Inside the robot's head a laser scanner hangs upside down and looks out below. Design what it hangs from, which must also carry off its 6.5 W of heat.

Datum: the scanner's vertical axis at the level of the head's fore-and-aft centre line. The scanner is 65 x 65 mm, and its base faces up at +37 mm, with M3 threads at 18 mm fore and aft and 24 mm to each side. An aluminium plate, open to the air below, has its top at -4 mm. It has screw holes for M3 at 7 mm fore and aft and 47 mm to each side, driven from below. The plate is reached through two windows in a plastic tray, 31 mm long and from 35.5 to 51.5 mm out.

A domed cap leaves 54.5 mm of radius about the centre line within 15 mm of the scanner's axis, and 51.5 mm at 23 mm. The scanner weighs 265 g. 150 a year.

Heat decides the material: a plastic bracket would keep 6.5 W in the scanner. I cut the bridge from 3 mm 5052 sheet, which bends without cracking at an inside radius of 3 mm, and fold it into a hat shape with four bends. At 150 a year that needs no tooling of its own.

The legs stand 72 mm apart inside, 3.5 mm clear of the scanner on each side. Each is 30 mm wide. Half the heat through 90 mm² over some 60 mm of path costs about 16 K.

The roof widens to 46 x 58 mm, to reach the scanner's four screws and cover more of its base. This pad stops short of the bends, so the folds are only 30 mm long. The scanner's screws are countersunk, because the cap is close above. The feet turn outward through the windows and lie flat on the plate, with tapped M3 holes, so the screws go in from below.

CAD program (CadQuery, mm):

```python
"""Scanner bridge. The scanner hangs under it by its base; its legs take the heat down to the head plate."""

import cadquery as cq

CLEAR = {2: 2.4, 2.5: 2.9, 3: 3.4, 4: 4.5, 5: 5.5, 6: 6.6}
SUNK_HEAD = 2.24  # ISO 10642, times the thread
TRAY_T = 4
SCANNER = (65, 35)
SCANNER_Z = 2
SCANNER_POINTS = [(x, y) for x in (-18, 18) for y in (-24, 24)]
BRIDGE_T, BRIDGE_SPAN, BRIDGE_W, BRIDGE_PAD, BRIDGE_TOE, BRIDGE_POINTS = 3, 72, 30, (46, 58), 51, [(x, y) for x in (-7, 7) for y in (-47, 47)]


def top(z):
    """The plane at z that faces +z."""
    return cq.Workplane("XY", origin=(0, 0, z))


def at(*corners):
    """Picks the edges along x that stand at corners (y, z), on both legs."""
    return lambda e: (abs(round(e.Center().y)), round(e.Center().z)) in corners


SCANNER_BASE = SCANNER_Z + SCANNER[1]

t, leg, roof, floor = BRIDGE_T, BRIDGE_SPAN / 2, SCANNER_BASE, -TRAY_T
half = [(leg, roof), (leg, floor), (BRIDGE_TOE, floor), (BRIDGE_TOE, floor + t), (leg + t, floor + t), (leg + t, roof + t)]

part = (
    cq.Workplane("YZ")
    .polyline(half + [(-y, z) for y, z in half[::-1]])
    .close()
    .extrude(BRIDGE_W / 2, both=True)
)
part = part.edges("|X").filter(at((leg, roof), (leg + t, floor + t))).fillet(t)
part = part.edges("|X").filter(at((leg, floor), (leg + t, roof + t))).fillet(2 * t)

part = part.union(top(roof).box(*BRIDGE_PAD, t, centered=(True, True, False)))

part = (
    part.copyWorkplane(top(roof + t))
    .pushPoints(SCANNER_POINTS)
    .cskHole(CLEAR[3], SUNK_HEAD * 3, 90)
)
part = part.copyWorkplane(top(floor + t)).pushPoints(BRIDGE_POINTS).hole(3)

result = part
```
